This is the moving plate of an air capacitor. One capacitor holds 38, so the year needs 11,400.

They stack on a 10 mm shaft with a flat 4.5 mm from its axis. Ring spacers, 16 mm outside, separate them. Each plate turns in the middle of a 2.5 mm slot between fixed plates. Those are 50 mm wide, end 1 mm below the shaft's axis and have a clearance notch of 9.5 mm radius round it. The bars that clamp them begin 27.4 mm below the axis.

Half a turn must take the set from almost no overlap to at least 640 pF over its 76 gaps. The plates' middle must point at 90 degrees to the way the shaft's flat faces. Voltage is 316 V peak, and twice that in a bad mismatch. Air, no load but its own weight.

A half disc gives full overlap on one side of the axis and none on the other. At 25 mm radius it clears the clamping bars by 2.4 mm and overlaps the fixed plate by about 809 mm². In 1 mm sheet it leaves 0.75 mm of air on each side, so 76 gaps give 0.00885 × 809/0.75 × 76, or 726 pF. A gap that size stands 632 V peak easily.

Round the shaft a 16 mm hub matches the spacers and gives them a full ring to clamp. The bore is 10.1 mm with a flat 4.55 mm from the centre, so every blade is clocked by the shaft with no key.

At 11,400 a year a blanking tool pays. All outer corners have a 1.5 mm radius, and tumbling rounds the edges, because sharp ones start arcs. 5052-H32 sheet stays flat and conducts well.

CAD program (build123d, mm):

```python
"""Rotor blade. The flat in its hole clocks it on the shaft."""

from build123d import *

FLAT = 0.5
BLADE_T = 1
BLADE_R = 25
BLADE_HUB = 16
ROTOR_D = 10

bore = ROTOR_D + 0.1
with BuildPart() as blade:
    with BuildSketch() as outline:
        Circle(BLADE_R)
        Rectangle(2 * BLADE_R, BLADE_R, align=(Align.CENTER, Align.MIN), mode=Mode.SUBTRACT)
        Circle(BLADE_HUB / 2)
        fillet(outline.vertices(), 1.5)
        Circle(bore / 2, mode=Mode.SUBTRACT)
        with Locations((bore / 2, 0)):
            Rectangle(2 * FLAT, bore / 2)
    extrude(amount=BLADE_T)

result = blade.part
```
